- The fork of a hinged joint in a small robot arm; a servo swings between its two sides.
- Datum: the middle of the mounting face. The hinge axis is parallel to it, 52 mm above.
- At +24.5 mm along the axis lies the face of the servo's disc, with four M2 threads on a 16 mm circle. Its centre screw goes in through this side once the servo is in place, and is turned by a key; its head, 5.7 mm across, stands 0.95 mm proud of the disc.
- On the other side sits a flanged ball bearing, 3 x 8 x 3 mm, flange 9.2 x 0.6 mm. Its inner end must lie at -24.1 mm, where it meets a nut 6.3 mm across.
- M3 screws hold the mounting face at 7.5 mm radius: two on the hinge's line, or those and one square to it.
- Torque: 0.65 N m steady, 2.2 N m at stall.
- Indoors. 3,000 a year.

Two sides and a base in line make a U, bent from one 25 mm strip of 2 mm aluminium 5052. It is light, which matters on an arm, and takes the bends.

The legs' inner faces are 49 mm apart, so one meets the servo's disc. The bearing's flange rests on the outside of the other. Below the flange the bearing is 2.4 mm long, so it stands 0.4 mm proud of the 2 mm leg, and the nut touches the bearing and not the bracket.

Both legs have the same 8 mm hole. In one it is the bearing's seat, reamed to 7.99 mm after bending, in line with the other leg, and countersunk 0.3 mm. In the other it lets in the centre screw and its key, and clears the screw's head.

At stall a leg is stressed edgewise to 2,200 / (2 x 25² / 6) = 11 MPa. The base bears more: between that leg and the mounting screws it is twisted, to about 2,200 / (21.8 x 2² / 3) = 76 MPa in shear beside its outer M3 hole. That holds, as 5052-H32 yields in shear at about 110 MPa. The base has M3 holes for both mountings; the M3 holes in the legs are spare. Black anodising finishes it, with the bearing's seat plugged: a layer of 0.01 mm would narrow the hole by as much and double the press on the bearing.

CAD program (build123d, mm):

```python
"""U-bracket. The web's outer face is z = 0. The leg at +x is screwed to a horn; the other, which is like it, takes the bearing."""

import math
from build123d import *

M2_HOLE = 2.2
M3_HOLE = 3.2
DISC_HOLES = 16
ALU = 2
U_W, U_L, BRACKET_W, U_HOLES, U_LEG_HOLES = 53, 52, 25, 15, (18, 36)
PIVOT_SEAT, PIVOT_LEAD_IN = 7.99, 0.3  # reamed for a press fit
X = Vector(1, 0, 0)
Y = Vector(0, 1, 0)


def polar(r, degrees):
    return r * math.cos(math.radians(degrees)), r * math.sin(math.radians(degrees))


def outline(corners, plane=Plane.XY):
    """A polygon from (u, v) or (u, v, corner radius)."""
    if sum(a[0] * b[1] - b[0] * a[1] for a, b in zip(corners, corners[1:] + corners[:1])) < 0:
        corners = corners[::-1]
    with BuildSketch(plane) as shape:
        Polygon(*[c[:2] for c in corners], align=None)
        for u, v, *radius in corners:
            if radius and radius[0]:
                fillet(shape.vertices().sort_by_distance((u, v, 0))[0], radius[0])
    return shape.sketch


def panel(u, v, plane=Plane.XY):
    """A rectangle between two values each way."""
    return outline([(u[0], v[0]), (u[1], v[0]), (u[1], v[1]), (u[0], v[1])], plane)


def circles(centres, d, plane=Plane.XY):
    with BuildSketch(plane) as shape:
        with Locations(*centres):
            Circle(d / 2)
    return shape.sketch


def bend(plane, centre, quadrant, t):
    """The section of a right-angle bend in sheet of thickness t; quadrant 0 lies toward +u and +v of its centre."""
    with BuildSketch(plane) as shape:
        with Locations(Location(centre, 90 * quadrant)):
            Circle(2 * t)
            Circle(t, mode=Mode.SUBTRACT)
            Rectangle(2 * t, 2 * t, align=Align.MIN, mode=Mode.INTERSECT)
    return shape.sketch


def across(y):
    """The plane at y whose u and v are x and z."""
    return Plane.XZ.offset(-y)


flat, half, root = U_W / 2 - 2 * ALU, BRACKET_W / 2, 2 * ALU
with BuildPart() as bracket:
    with BuildSketch():
        Rectangle(2 * flat, BRACKET_W)
        Circle(3.5, mode=Mode.SUBTRACT)
        add(circles([polar(U_HOLES / 2, 90 * k) for k in range(4)] + [(-16.5, 0), (16.5, 0)], M3_HOLE), mode=Mode.SUBTRACT)
    extrude(amount=ALU)
    for way, quadrant in ((1, 3), (-1, 2)):
        extrude(bend(across(-half), (way * flat, root), quadrant, ALU), BRACKET_W, dir=Y)
        with BuildSketch(Plane.YZ.offset(way * U_W / 2)):
            add(panel((-half, half), (root, U_L)))
            with Locations((0, U_L)):
                Circle(half)
                Circle(PIVOT_SEAT / 2, mode=Mode.SUBTRACT)
                with PolarLocations(DISC_HOLES / 2, 4):
                    Circle(M2_HOLE / 2, mode=Mode.SUBTRACT)
            add(circles([(0, U_L - v) for v in U_LEG_HOLES], M3_HOLE), mode=Mode.SUBTRACT)
        extrude(amount=ALU, dir=-way * X)
    seats = bracket.edges().filter_by(GeomType.CIRCLE).filter_by(lambda e: abs(2 * e.radius - PIVOT_SEAT) < 0.001)
    chamfer(seats.group_by(Axis.X)[0], PIVOT_LEAD_IN)

result = bracket.part
```
